Hold one side wing of a truck's plastic front cover to the chassis. The wing is 3 mm thick and has two holes for M5 screws, 125 and 190 mm above the floor; its upper edge is at 212 mm. Behind it, the edge of a steel chassis plate offers a seat 36 mm wide, between 140 and 149.5 mm above the floor. A safety scanner looks out underneath, and nothing may hang into its view, which reaches up to 105 mm. Someone may pull at the upper screw with 200 N. The cover comes off for service from outside, with no access behind it. Indoor use; 600 a year.

With no access from behind, the threads must be in the part itself. I use a flat strip of S355, 4.8 mm thick, welded to the chassis plate's edge; M5 then has about six turns of thread.

The strip runs from 113 to 202 mm above the floor. That keeps its foot 8 mm above the scanner's view and its top hidden behind the wing, with 9.5 mm of steel beyond each hole. It is 44 wide, so the 36 mm seat leaves 4 mm on each side for the weld.

A pull of 200 N at the upper screw acts 40.5 mm above the seat: 8.1 N·m on 44 x 4.8 gives about 49 MPa. The outline is laser cut with 4 mm corners, and the strip needs no bend.

CAD program (CadQuery, mm):

```python
"""Skirt tab, drawn lying flat: y is the height above the floor, and z = 0 is the face that is welded to the seat."""

import cadquery as cq

T5 = 4.76
WING_SCREW_Z = (125, 190)
TAB_W = 44
TAB_Z = (113, 202)

result = (
    cq.Workplane("XY")
    .center(0, sum(TAB_Z) / 2)
    .rect(TAB_W, TAB_Z[1] - TAB_Z[0])
    .extrude(T5)
    .edges("|Z")
    .fillet(4)
    .cut(
        cq.Workplane("XY")
        .pushPoints([(0, z) for z in WING_SCREW_Z])
        .circle(5 / 2)
        .extrude(T5)
    )
)
```
